Rain must not enter a robot's body where a horn loudspeaker stands on its plastic deck. The horn's foot is 66 x 96 mm with 28 mm corner radii, held 2 mm above the deck by two 8 mm sleeves on its long centre line, 38 mm either side of the middle; two leads, each 3 mm thick and 4 mm apart along that line's direction, come up through a 10 mm hole in the deck centred 18 mm to the side and 18 mm along, and go on through a 9 mm hole in the foot right above it. This part fills the gap, outdoors from -20 to 60 °C, on 100 robots a year.

The sleeves fix the gap at 2 mm, so the seal must be soft enough to close it without bending the plastic deck. I use 3 mm closed-cell EPDM foam, squeezed by a third. Solid rubber would push back much harder for the same squeeze.

It follows the foot's outline, so no edge sticks out to hold water or be picked at. The sleeves pass through 8.2 mm holes.

The leads are the likeliest leak, because the hole in the deck is much wider than they are. Here the foam has only a slot of 7 x 3 mm, which takes the two leads and the 1 mm between them. The slot alone wouldn't keep rain out: it lies wholly within the holes of deck and foot, where nothing squeezes the foam, and about 5 mm² stays open between the leads. So once the foot is screwed down, its 9 mm hole, 3 mm deep, is filled round and between the leads with neutral-cure silicone paste, which the foam holds up from below. That takes about 0.15 ml per robot and a day or so to cure; whoever takes the horn off must cut the silicone out, and fill the hole afresh afterwards. The laser cuts outline, holes and slot in one go, with no tool to pay for.

The part in CadQuery (millimetres):

```python
"""Horn gasket."""

import cadquery as cq

FOAM_T = 3
LIMITER_HOLE = 8.2
HORN_FEET = 76
HORN_LEAD = (-18, 18)
HORN_FOOT = (66, HORN_FEET + 20, 28)

HORN_SCREWS = [(0, s * HORN_FEET / 2) for s in (1, -1)]

width, height, radius = HORN_FOOT

gasket = (
    cq.Workplane("XY")
    .box(width, height, FOAM_T, centered=(True, True, False))
    .edges("|Z")
    .fillet(radius)
    .faces(">Z")
    .workplane(origin=(0, 0, 0))
    .pushPoints([HORN_LEAD])
    .slot2D(7, 3, 90)  # lets the two leads through; silicone in the foot's hole seals them
    .cutThruAll()
    .faces(">Z")
    .workplane(origin=(0, 0, 0))
    .pushPoints(HORN_SCREWS)
    .hole(LIMITER_HOLE)
)

result = gasket
```
